This is the fixed foot of a wall-hung robot arm. The datum is the foot's mounting face on the arm's first axis; x is forward, which is down the wall, z outward.

- Wall: M16 screws at (−210, ±260) and (240, 0). Sleeves of 24 reach z 9 at the first two.
- Cover: a 3 mm sheet lies between foot and wall and shuts the hollow. Eight M4 hold it at the rear: at (−395, ±194.5), (−320, ±194.5), (−434, ±47) and (−434, ±140).
- Reducer: 176 across, seated at z 200. Eight M10 screws on a 140 circle enter it from below.
- Cables: a central 44 bore.
- Inside: a coil drum, 208 across and 70 long, hangs from z 138 on four M6 on a 58 circle.
- Rear: a connector plate, 290 x 130, facing up, at x −436, centred at z 95, with M6 at 268 x 104.
- Two stop pins, 25 x 70, at radius 140, 109.4° either side of forward, tops at z 204.
- The turning frame passes at z 208, and its lug at 192.

The bearing puts 1.73 kN m on it steadily, 4.9 in an emergency stop. Wet. 60 a year.

The foot is a hollow shell with a stiff neck, which suits a sand casting. Ductile iron gives stiffness and does not crack if the arm hits its stop.

The walls are 11 thick and lean for draft. The neck is 210 across at its root. In an emergency stop it bends with only 4.9 × 10⁶ / 909,000 = 5.4 MPa, so the crown round it decides. The crown is 16 thick, thickens toward the neck from radius 190 and meets it in a 20 mm blend. A rib 13 wide under the crown carries its rear edge, where the connector opening interrupts the shell. I estimate 60 MPa at the rib's ends, still to be tested.

The three feet leave 42 mm of iron under the M16 heads, and the neck 32 under the M10 heads. Bosses in the crown hold the pins. The mounting face, reducer seat, drum seat and all holes are machined, and the rest is painted.

CAD program (build123d, mm):

```python
"""Base."""

import math
from typing import NamedTuple
from build123d import *

CUT = Mode.SUBTRACT
FOOT = (Align.CENTER, Align.CENTER, Align.MIN)
CENTRE = [(0, 0)]
SIDE = Plane.XZ  # sketches in x and z; its offsets count toward -y
PITCH = {3: 0.5, 4: 0.7, 5: 0.8, 6: 1, 8: 1.25, 10: 1.5, 12: 1.75, 16: 2}  # ISO 261
CLEARANCE = {3: 3.4, 4: 4.5, 5: 5.5, 6: 6.6, 8: 9, 10: 11, 12: 13.5, 16: 17.5}  # ISO 273
HEAD = {3: (5.5, 2.5), 4: (7, 3), 5: (8.5, 4), 6: (10, 5), 8: (13, 6), 10: (16, 8), 12: (18, 10), 16: (24, 14)}  # ISO 4762: head and key
LEAD_IN = 0.5
STOCK, DRAFT = 3, 1.5  # on castings


class Screws(NamedTuple):
    """A pattern of cap screws: where their heads bear (z points out), and how much they clamp before the thread begins."""
    d: int
    length: int
    under: Location
    points: list
    grip: float

    def on(self, place):
        return self._replace(under=place * self.under)


def polar(r, angle, centre=(0, 0)):
    return centre[0] + r * math.cos(math.radians(angle)), centre[1] + r * math.sin(math.radians(angle))


def ring(d, count, first=0):
    return [polar(d / 2, first + 360 * k / count) for k in range(count)]


def corners(a, b):
    return [(a / 2, b / 2), (-a / 2, b / 2), (-a / 2, -b / 2), (a / 2, -b / 2)]


def up(z):
    return Pos(0, 0, z)


def down(z):
    return Pos(0, 0, z) * Rot(180, 0, 0)


def axes(origin, x, z):
    return Location(Plane(origin, x_dir=x, z_dir=z))


RANGES = [(-45, 45), (-100, 110), (-60, 65), (-140, 140), (-80, 80), (-180, 180)]
OUTPUT_D = 176
RECESS = 4
OUTPUT_SCREWS = Screws(10, 80, up(58), ring(140, 8, 22.5), 58)
SLEW_Z = 200
BASE_PLAN = [(0, 0, 285), (-210, 255, 50), (-210, -255, 50)]  # outlines are belts round circles: x, y, radius
BASE_CROWN = [(0, 0, 222), (-215, 180, 40), (-215, -180, 40)]
BASE_SKIRT, BASE_H, BASE_WALL, BASE_REAR, BASE_BOX_W, BASE_BOX_H, NECK_D, BASE_CEILING, CABLE_WAY = 24, 156, 11, -446, 400, 195, 210, 138, 44
CROWN_T, CROWN_CONE, NECK_ROOT, NECK_BLEND, NECK_DRAFT = 16, 190, 174, 20, 3  # the crown thickens from this radius to the neck's root, and runs into the neck in a blend
CROSS_RIB = (-212, -199, 104)  # under the front of the plug box, it carries the crown's rear edge: from, to, lower edge
FOOT_SCREWS = Screws(16, 70, up(42), [(-210, 260), (-210, -260), (240, 0)], 42)
BASE_COVER_T, GUIDE_SLEEVE_D, GUIDE_SLEEVE_SPAN, GUIDE_SLEEVES = 3, 24, (-9, 9), FOOT_SCREWS.points[:2]
BASE_BOX = (250, BASE_BOX_W, 36, (BASE_REAR + 125, 0))
BASE_COVER_SCREWS = Screws(4, 12, down(-BASE_COVER_T), [(x, side * (BASE_BOX_W - BASE_WALL) / 2) for x in (-395, -320) for side in (1, -1)] + [(BASE_REAR + 12, y) for y in (-140, -47, 47, 140)], BASE_COVER_T)  # round the plug box; the foot screws clamp the rest
SLEW_SCREWS = Screws(10, 50, down(SLEW_Z - 32), OUTPUT_SCREWS.points, 32)
SLEW_STOP, SLEW_STOP_R, SLEW_PIN, SLEW_PIN_FLOOR, SLEW_PIN_BOSS = RANGES[0][1] + 5, 140, (25, 70), 134, (22, 128)  # the pin: diameter, length; its boss: radius, underside
SLEW_LUG_HALF = 13
SLEW_LUG_R = 6
SLEW_PINS = [polar(SLEW_STOP_R, 180 + side * (SLEW_STOP + SLEW_LUG_HALF + math.degrees(math.asin((SLEW_LUG_R + SLEW_PIN[0] / 2) / SLEW_STOP_R)))) for side in (1, -1)]
PLUG_FACE = axes((BASE_REAR + 10, 0, 95), (0, -1, 0), (-1, 0, 0))
PLUG_PLATE, PLUG_WINDOW = (290, 130, 6), (244, 96)
PLUG_SCREWS = Screws(6, 16, up(PLUG_PLATE[2]), corners(268, 104), PLUG_PLATE[2])
DRUM_HOLES = ring(58, 4, 45)
DRUM_FLOOR = 6
DRUM_SCREWS = Screws(6, 16, up(DRUM_FLOOR), DRUM_HOLES, DRUM_FLOOR)


def disc(d, z0, z1, on=Plane.XY, at=CENTRE, mode=Mode.ADD):
    with Locations(on), Locations(*[(x, y, min(z0, z1)) for x, y in at]):
        Cylinder(d / 2, abs(z1 - z0), align=FOOT, mode=mode)


def hole(d, z0, z1, on=Plane.XY, at=CENTRE):
    disc(d, z0, z1, on, at, CUT)


def block(x0, x1, y0, y1, z0, z1, on=Plane.XY, mode=Mode.ADD):
    with Locations(on), Locations((min(x0, x1), min(y0, y1), min(z0, z1))):
        Box(abs(x1 - x0), abs(y1 - y0), abs(z1 - z0), align=Align.MIN, mode=mode)


def turned(half, on=Plane.XY, mode=Mode.ADD):
    place = Location(on)
    with BuildSketch(Plane(place * Location(Plane.XZ))) as section:
        with BuildLine():
            Polyline(*half, close=True)
        make_face()
    revolve(section.sketch, Axis(Plane(place).origin, Plane(place).z_dir), mode=mode)


def seat(d, mouth, floor, on=Plane.XY):
    """A bore with its lead-in."""
    r, out = d / 2, math.copysign(LEAD_IN, mouth - floor)
    turned([(0, floor), (r, floor), (r, mouth - out), (r + LEAD_IN, mouth), (0, mouth)], on, CUT)


def belt(circles, grow=0):
    """The outline drawn tight round circles (x, y, radius)."""
    if len(circles) == 1:
        return Face(Wire.make_circle(circles[0][2] + grow, Plane((*circles[0][:2], 0))))
    if sum(a[0] * b[1] - a[1] * b[0] for a, b in zip(circles, circles[1:] + circles[:1])) < -1e-6:
        circles = circles[::-1]
    pairs = list(zip(circles, circles[1:] + circles[:1]))
    normals = [math.degrees(math.atan2(b[1] - a[1], b[0] - a[0]) - math.acos((a[2] - b[2]) / math.dist(a[:2], b[:2]))) for a, b in pairs]
    edges = []
    for (a, b), before, after in zip(pairs, normals[-1:] + normals, normals):
        turn = (after - before) % 360
        edges.append(Edge.make_three_point_arc(*[polar(a[2] + grow, before + turn * f, a) for f in (0, 0.5, 1)]))
        edges.append(Edge.make_line(polar(a[2] + grow, after, a), polar(b[2] + grow, after, b)))
    return Face(Wire(edges))


def rounded(a, b, r, centre=(0, 0)):
    return [(centre[0] + x, centre[1] + y, r) for x, y in corners(a - 2 * r, b - 2 * r)]


def slab(outline, z0, z1, on=Plane.XY, mode=Mode.ADD):
    plane = Plane(Location(on) * up(z0))
    extrude(Location(plane) * outline, z1 - z0, dir=plane.z_dir, mode=mode)


def mound(circles, z0, z1, on=Plane.XY, draft=DRAFT, edge=0, mode=Mode.ADD):
    """A boss or wall that leaves the sand: it narrows from z0 to z1, where its edge is rounded."""
    with BuildPart() as boss:
        extrude(belt(circles), abs(z1 - z0), dir=(0, 0, 1), taper=draft)
        if edge:
            fillet(boss.faces().sort_by(Axis.Z)[-1].edges(), edge)
        if z1 < z0:
            mirror(about=Plane.XY, mode=Mode.REPLACE)
    add(Location(on) * up(z0) * boss.part, mode=mode)


def flared(rows, on=Plane.XY, mode=Mode.ADD):
    """A loft through outlines (z, circles, grow)."""
    loft([Location(on) * up(z) * belt(circles, grow) for z, circles, grow in rows], ruled=True, mode=mode)


def clear(screws, sunk=0):
    hole(CLEARANCE[screws.d], 0, -screws.grip, screws.under, screws.points)
    if sunk:
        hole(counterbore(screws.d), 0, sunk, screws.under, screws.points)


def counterbore(d):
    return math.ceil(HEAD[d][0] + (1 if d < 8 else 2))


def tapped(screws, through=0):
    end = screws.grip + through if through else screws.length + math.ceil(2 * PITCH[screws.d])
    hole(screws.d, 0.5 - screws.grip, -end, screws.under, screws.points)
    if not through:
        hole(round(screws.d - PITCH[screws.d] + 0.01, 1), -end, -end - math.ceil(2 * PITCH[screws.d]), screws.under, screws.points)


def foot_scoop(x, y, r):
    return [(x, y, r), (x + 60 * (x > 0), y * 1.25, r)]


def base_neck():
    r, top = NECK_D / 2, SLEW_Z + RECESS + STOCK
    with BuildSketch(SIDE) as half:
        Polygon((0, BASE_H), (CROWN_CONE, BASE_H), (r, NECK_ROOT), (r - (top - NECK_ROOT) * math.tan(math.radians(NECK_DRAFT)), top), (0, top), align=None)
        fillet(half.vertices().sort_by_distance((r, NECK_ROOT))[0], NECK_BLEND)
    revolve(half.sketch, Axis.Z)


def base_casting():
    with BuildPart() as base:
        flared([(-STOCK, BASE_PLAN, 1), (BASE_SKIRT, BASE_PLAN, 0), (BASE_H, BASE_CROWN, 0)])
        fillet(base.faces().sort_by(Axis.Z)[-1].edges(), 22)
        mound(rounded(*BASE_BOX), -STOCK, BASE_BOX_H, edge=20)
        base_neck()
        for x, y in FOOT_SCREWS.points:
            mound(foot_scoop(x, y, 36), 200, FOOT_SCREWS.grip + STOCK, draft=4, mode=CUT)
    return base.part


def base_room():
    with BuildPart() as room:
        flared([(-STOCK, BASE_PLAN, -BASE_WALL), (BASE_SKIRT, BASE_PLAN, -BASE_WALL - 1), (BASE_H - CROWN_T, BASE_CROWN, -BASE_WALL + 4)])
        fillet(room.faces().sort_by(Axis.Z)[-1].edges(), 14)
        mound(rounded(217, BASE_BOX_W - 2 * BASE_WALL, 26, (BASE_REAR + 130.5, 0)), -STOCK, BASE_BOX_H - BASE_WALL, edge=10)
        turned([(0, BASE_CEILING - STOCK), (NECK_D / 2, BASE_CEILING - STOCK), (CROWN_CONE, BASE_H - CROWN_T), (0, BASE_H - CROWN_T)], mode=CUT)
        for spot in SLEW_PINS:
            mound([(*spot, SLEW_PIN_BOSS[0])], BASE_H - CROWN_T + 1, SLEW_PIN_BOSS[1], draft=4, mode=CUT)
        x0, x1, edge = CROSS_RIB
        mound(rounded(x1 - x0, 2 * BASE_PLAN[1][1], 5, ((x0 + x1) / 2, 0)), BASE_H - CROWN_T, edge, draft=2, mode=CUT)
        for x, y in FOOT_SCREWS.points:
            mound(foot_scoop(x, y, 48), 200, -STOCK - 1, draft=4, mode=CUT)
        slab(belt(rounded(*PLUG_WINDOW, 12)), -22, 0, PLUG_FACE)
        slab(belt(rounded(*PLUG_PLATE[:2], 11), 2), 0, 20, PLUG_FACE)
    return room.part


with BuildPart() as base:
    add(base_casting())
    add(base_room(), mode=CUT)
    block(-500, 400, -400, 400, -10, 0, mode=CUT)
    hole(NECK_D + 10, SLEW_Z + RECESS, SLEW_Z + 20)
    seat(OUTPUT_D, SLEW_Z + RECESS, SLEW_Z)
    hole(NECK_D, BASE_CEILING - 10, BASE_CEILING)
    hole(CABLE_WAY, BASE_CEILING, SLEW_Z)
    clear(SLEW_SCREWS, sunk=32)
    hole(SLEW_PIN[0], SLEW_PIN_FLOOR, SLEW_Z, at=SLEW_PINS)
    tapped(DRUM_SCREWS.on(down(BASE_CEILING)))
    hole(34, 0, STOCK + 1, FOOT_SCREWS.under, FOOT_SCREWS.points)
    clear(FOOT_SCREWS)
    for spot in GUIDE_SLEEVES:
        seat(GUIDE_SLEEVE_D, 0, GUIDE_SLEEVE_SPAN[1] + 1, Pos(*spot))
    tapped(PLUG_SCREWS.on(PLUG_FACE), through=22)
    tapped(BASE_COVER_SCREWS)

result = base.part
```
